A rubber barrel seals nine leads in the 17.5 mm bore of a motor's hollow shaft, and a disc at each of its ends has to press it flat, keep it from escaping and hold its holes in line. From the bore's axis, seven leads of 2.1 mm lie on a 9 mm circle at 45° steps, one of 1.35 mm takes the eighth place and another the centre, and the barrel has notches 2.5 mm wide and 3.25 mm deep on a 14 mm circle, 112.5° to either side of the eighth place; one disc rests on a shoulder round a 14 mm hole, the other is pushed by a washer of 17 mm with a 14.5 mm hole. The push is about 1,000 N, warm oil reaches the inner disc, and at two a motor 3,000 a year are needed.

Each disc bridges a hole of about 14 mm while the rubber pushes on it with 1,000 N / 240 mm² = 4 MPa. That asks for a stiff material, and nine holes with two pegs ask for moulding, so it is glass-filled nylon, 3.5 mm thick. It also insulates, where a metal disc would put sharp edges beside the leads.

The rim is 17.2 mm across, 0.15 mm clear of the bore; its draft widens that to 0.21 mm at the rubber. The holes are 0.3 mm larger than the leads: loose enough to thread, with little gap for rubber to enter.

Two pegs, 2.5 mm high, stand in the barrel's notches and stop it twisting against the disc. The whole pattern is symmetrical about the line through the two thin leads, so one moulding serves both ends.

The gate sits on a flat cut 0.6 mm into the rim. Its vestige then can't scrape the shaft's bore. The flat leaves up to 0.8 mm beside the bore, and some rubber will bulge into it; behind it the shoulder shuts this pocket at one disc, and the washer all but about 0.25 mm of it at the other.

The model, in CadQuery:

```python
"""Seal disc. Two pegs stand in notches of the seal, and keep the holes of both in line. A flat on the rim keeps the gate's vestige off the shaft's bore."""

import math
import cadquery as cq

cast_draft = 1.5
seal_room_d = 17.5
seal_disc_thickness, seal_disc_play, seal_disc_draft, gate_flat = 3.5, 0.3, 1, 0.6
seal_peg_d, seal_peg_height, seal_peg_circle, seal_peg_angle = 2.2, 2.5, 14, 112.5
lead_circle = 9
power_lead_d = 2.1
protector_lead_d = 1.35


def tan(degrees):
    return math.tan(math.radians(degrees))


def polar(radius, degrees):
    return (radius * math.cos(math.radians(degrees)), radius * math.sin(math.radians(degrees)))


def spaced(count, start=0):
    return [start + 360 * k / count for k in range(count)]


def half_section(*corners):
    """Half the section of a round piece, through corners (r, z)."""
    return cq.Workplane("XZ").polyline(corners).close()


def boss(d, height, angle=cast_draft):
    """A moulded boss on z = 0, d across at its top."""
    return cq.Solid.makeCone(d / 2 + height * tan(angle), d / 2, height)


lead_holes = {  # each lead's place and diameter; its hole in the disc is wider by seal_disc_play
    **{name: (polar(lead_circle / 2, angle), power_lead_d) for name, angle in zip(("V2", "U2", "W2", "box earth", "U1", "V1", "W1"), spaced(8, 45))},
    "TB1": ((0, 0), protector_lead_d),
    "TB2": (polar(lead_circle / 2, 0), protector_lead_d),
}

seal_pegs = [polar(seal_peg_circle / 2, side * seal_peg_angle) for side in (1, -1)]

rim, top = (seal_room_d - seal_disc_play) / 2, seal_disc_thickness
flat, lean = rim - gate_flat, top * tan(seal_disc_draft)

disc = half_section((0, 0), (rim, 0), (rim - lean, top), (0, top)).revolve(360, (0, 0, 0), (0, 1, 0))
disc = disc.cut(
    half_section((flat, 0), (seal_room_d, 0), (seal_room_d, top), (flat - lean, top)).extrude(rim, both=True)
)

for x, y in seal_pegs:
    disc = disc.union(cq.Workplane(obj=boss(seal_peg_d, seal_peg_height)).translate((x, y, top)))

for place, d in lead_holes.values():
    disc = disc.cut(cq.Workplane("XY").moveTo(*place).circle((d + seal_disc_play) / 2).extrude(top))

result = disc
```
